This upright stands left of a drone's nose camera, guards the lens and joins the frame's plates. Datum: y aft from the board stack's centre, z up from the floor.

- All vertical M3 screws lie in one plane, 12.8 mm left of the craft's centre.
- From below: y -73 at a plate face z 5, reaching 4.7 mm in; y -33.2 at a face z 13.5, reaching 5 mm.
- From above, reaching 5.5 mm: y -30.4 at z 38.5 (deck, which starts at y -34.1); y -70.3 and -38 at z 40.5 (camera plate).
- A cross bar meets the inner face at y -56.5, z 34.7, with an M2 screw.
- The camera pivots at y -74.5, z 27.5, in a soft insert that this part holds. Its glass reaches y -82.9.
- A 2 mm stop pin on the camera must meet metal with its centre at (-66.9, 32.6) and (-65.5, 26.5).
- Crashes nose first; 28 N from the deck.
- 3,000 a year.

Five M3 screws enter the edges of this part, and they set its thickness. At 5 mm, a thread keeps 1 mm of metal on each side. 7075 gives strong threads and a nose that can take knocks.

It is milled from plate. Outline, window and groove are cut square to the face, and every tapped hole runs vertically, three from above and two from below. One corner of the outline needs a second cut: the step at y -34.2, between the two top levels, is sharp inside, and a cutter square to the face would leave its own radius there. The deck's edge stands only 0.1 mm from the step and would ride up on that radius, so the step is finished with an end mill from above, in the same setting as the three upper holes. The two camera-plate holes run out through the metal below them, one into the window, so their taps pass right through. The other three are blind.

The window holds the soft insert. Its upper and rear edges also lie 1 mm from the two given pin centres, so they stop the camera at both ends of its tilt without another piece.

The nose runs forward to about y = -85.9, ahead of the glass at -82.9, and so takes a knock before the glass does. The top has two levels, 38.5 and 40.5 mm, for deck and camera plate. The outer edges have a 0.4 mm bevel.

The model, in build123d:

```python
"""Left cage side. Lies about x = 0, with its outer face toward +x."""

import math
from build123d import *

PLATE_T = 2.5
ARM_T = 6
POST_L = 25
ARM_Z = 5
CLAMP_Z = ARM_Z + ARM_T
BAY_Z = CLAMP_Z + PLATE_T
DECK_Z = BAY_Z + POST_L
HOOD_Z = DECK_Z + 2
M3 = 3
M3_PITCH = 0.5
M2_CLEAR = 2.2
CAGE_X = 12.8
CHIN_BOLT = (CAGE_X, -73)
CAGE_BOLT = (CAGE_X, -33.2)
HOOD_BOLTS = [(CAGE_X, -70.3), (CAGE_X, -38)]
DECK_BOLT = (CAGE_X, -30.4)
CAGE_T, CAGE_BEVEL = 5, 0.4
CAGE_EDGE = [(-77, ARM_Z, 0.5), (-69, ARM_Z, 0.5), (-68, 15, 6), (-57.5, 31.3, 4), (-52, 34, 4), (-35.2, 34, 1.8), (-35.2, 31, 3), (-37.3, 26, 4), (-36, BAY_Z, 0.5),
             (-29, BAY_Z, 0.5), (-32.5, 26.3, 2), (-29, 30.3, 3), (-26.3, 33, 1), (-26.3, DECK_Z, 0.5), (-34.2, DECK_Z, 0), (-34.2, HOOD_Z, 0), (-41.3, HOOD_Z, 1),
             (-44.5, 37.5, 2), (-63, 37.5, 2), (-66.5, HOOD_Z, 1), (-74.3, HOOD_Z, 1), (-85, 31.5, 20), (-86, 20, 1.5), (-77, 14.5, 2)]
CAGE_WINDOW = [(-81, 22.5, 2), (-74, 17.7, 2), (-70.3, 17.7, 2), (-60.8, 31.5, 1.8), (-73.8, 36, 2), (-80, 30.3, 9)]
GROOVE, GROOVE_W, GROOVE_DEEP = [(-83.2, 22.5), (-81.3, 30.3), (-76, 36.6)], 1.5, 0.5
FOOT_TAP, DECK_TAP, DRILL_PAST = 6, 6.3, 0.8
BAR_AT = (-56.5, 34.7)


def outline(corners, radius=0):
    """A face in the XY plane from corners (x, y) or (x, y, radius), each rounded by a tangent arc."""
    spots = [Vector(*c[:2]) for c in corners]
    ways = [((spots[k - 1] - p).normalized(), (spots[(k + 1) % len(spots)] - p).normalized()) for k, p in enumerate(spots)]
    halves = [math.radians(a.get_angle(b)) / 2 for a, b in ways]
    legs = [(c[2] if len(c) > 2 else radius) / math.tan(h) for c, h in zip(corners, halves)]
    room = [min(1, ((p - spots[k - 1]).length - 0.05) / max(legs[k] + legs[k - 1], 1e-6)) for k, p in enumerate(spots)]
    legs = [leg * min(room[k], room[(k + 1) % len(spots)]) for k, leg in enumerate(legs)]
    edges = []
    for k, (p, (back, on), leg, half) in enumerate(zip(spots, ways, legs, halves)):
        edges.append(Edge.make_line(spots[k - 1] + ways[k - 1][1] * legs[k - 1], p + back * leg))
        if leg > 1e-6:
            crown = p + (back + on).normalized() * leg * (1 - math.sin(half)) / math.cos(half)
            edges.append(Edge.make_three_point_arc(p + back * leg, crown, p + on * leg))
    face = Face(Wire(edges))
    return face if face.normal_at().Z > 0 else -face


def tapped_hole(plane, size, pitch, thread, drilled, point=140):
    """The room of a blind tapped hole that goes in along the plane's z: the thread at its major diameter, then the drill's end."""
    core = (size - pitch) / 2
    tip = drilled + core / math.tan(math.radians(point / 2))
    section = outline([(0, 0), (size / 2, 0), (size / 2, thread), (core, thread), (core, drilled), (0, tip)])
    return Solid.revolve(Plane(plane.origin, x_dir=plane.x_dir, z_dir=-plane.y_dir) * section, 360, Axis(plane.origin, plane.z_dir))


CAGE_BLIND = [(CHIN_BOLT[1], ARM_Z, 1, FOOT_TAP), (CAGE_BOLT[1], BAY_Z, 1, FOOT_TAP), (DECK_BOLT[1], DECK_Z, -1, DECK_TAP)]  # y, mouth, way, thread
HOOD_TAP = 8

inner = Plane.YZ.offset(-CAGE_T / 2)
with BuildPart() as side:
    extrude(inner * outline(CAGE_EDGE), CAGE_T)
    chamfer(side.faces().filter_by(Plane.YZ).edges(), CAGE_BEVEL)
    extrude(inner * outline(CAGE_WINDOW), CAGE_T, mode=Mode.SUBTRACT)
    with BuildSketch(inner.offset(CAGE_T)):
        with BuildLine():
            rib_line = ThreePointArc(*GROOVE)
        SlotArc(rib_line, GROOVE_W)
    extrude(amount=-GROOVE_DEEP, mode=Mode.SUBTRACT)
    with BuildSketch(inner):
        with Locations(BAR_AT):
            Circle(M2_CLEAR / 2)
    extrude(amount=CAGE_T, mode=Mode.SUBTRACT)
    for y, z, way, thread in CAGE_BLIND:
        add(tapped_hole(Plane((0, y, z), z_dir=(0, 0, way)), M3, M3_PITCH, thread, thread + DRILL_PAST), mode=Mode.SUBTRACT)
    with Locations(*[(0, y, HOOD_Z) for _, y in HOOD_BOLTS]):
        Hole(M3 / 2, HOOD_TAP)

result = side.part
```
